- Keeps a robot's kicking head straight and level when it hits a ball off centre.
- What slides: an aluminium tongue, 7.8 mm wide and 6 mm high, its middle 11 mm above a flat base plate. It moves 20 mm forward in a few milliseconds, dry.
- Datum: the front face of the solenoid behind. From there the tongue keeps its section for 10 mm, then widens into the head. A knock can push it back by 1.3 mm.
- Side force from the tongue: about 270 N at peak.
- Blocks stand 20 mm either side of the middle. Moving parts pass 27 mm above the base.
- The base can be drilled for screws from below.
- One per robot, 16 a year.

The tongue slides dry and fast, so the guide is acetal, milled from plate. At 8 mm long it still clears the widening head by 0.7 mm after a knock. Between the corner reliefs the side force presses on 3.4 x 8 mm: 270 / 27 = 10 MPa, which acetal takes.

The window is 0.15 mm larger than the tongue each way. A cutter cannot leave square corners, so a 2 mm relief circle in each corner keeps the tongue's edges free.

The block is 38 mm wide, 1 mm clear of its neighbours on each side, because width resists tipping. The force acts 11 mm up, and the far screw is 34 mm from the tipping edge: 270 x 11 / 34 = 87 N. Two M3 screws from below, 30 mm apart, hold that in threads 9.5 mm deep, long because they are cut in plastic. The height is 20 mm, with the upper corners rounded.

CAD program (CadQuery, mm):

```python
"""Kick guide. Its window keeps the tongue straight and level; origin in the window's middle, on the face against the solenoid; y points up and z forward."""

import cadquery as cq

SIDES = (-1, 1)
PITCH = {2: 0.4, 2.5: 0.45, 3: 0.5, 4: 0.7}
BASE_Z, BASE_T = 3, 4
BASE_TOP = BASE_Z + BASE_T
SOLENOID_H = 22
KICK_Z = BASE_TOP + SOLENOID_H / 2
HEAD_T = 6
TONGUE_W = 7.8
GUIDE_W, GUIDE_L, GUIDE_H, GUIDE_PLAY, GUIDE_RELIEF, GUIDE_SCREW_X, GUIDE_TAP = 38, 8, 20, 0.15, 2, 15, 9.5


def tapped(point, d, depth):
    """A blind thread going up along y, with three pitches of core hole and the drill's point under it."""
    core, drilled = d - PITCH[d], depth + 3 * PITCH[d]
    return (
        cq.Workplane("XY", origin=point)
        .polyline([
            (0, 0),
            (d / 2, 0),
            (d / 2, depth),
            (core / 2, depth),
            (core / 2, drilled),
            (0, drilled + 0.3 * core),
        ])
        .close()
        .revolve(360, (0, 0), (0, 1))
    )


GUIDE_WINDOW = (TONGUE_W + GUIDE_PLAY, HEAD_T + GUIDE_PLAY)
GUIDE_CORNERS = [(u * (GUIDE_WINDOW[0] - GUIDE_RELIEF / 2) / 2, v * (GUIDE_WINDOW[1] - GUIDE_RELIEF / 2) / 2) for u in SIDES for v in SIDES]

foot = BASE_TOP - KICK_Z
window = (
    cq.Workplane("XY")
    .rect(*GUIDE_WINDOW)
    .extrude(GUIDE_L)
    .union(cq.Workplane("XY").pushPoints(GUIDE_CORNERS).circle(GUIDE_RELIEF / 2).extrude(GUIDE_L))
)
guide = (
    cq.Workplane("XY", origin=(0, foot, 0))
    .box(GUIDE_W, GUIDE_H, GUIDE_L, centered=(True, False, False))
    .edges("|Z and >Y")
    .fillet(3)
    .cut(window)
)
for side in SIDES:
    guide = guide.cut(tapped((side * GUIDE_SCREW_X, foot, GUIDE_L / 2), 3, GUIDE_TAP))

result = guide
```
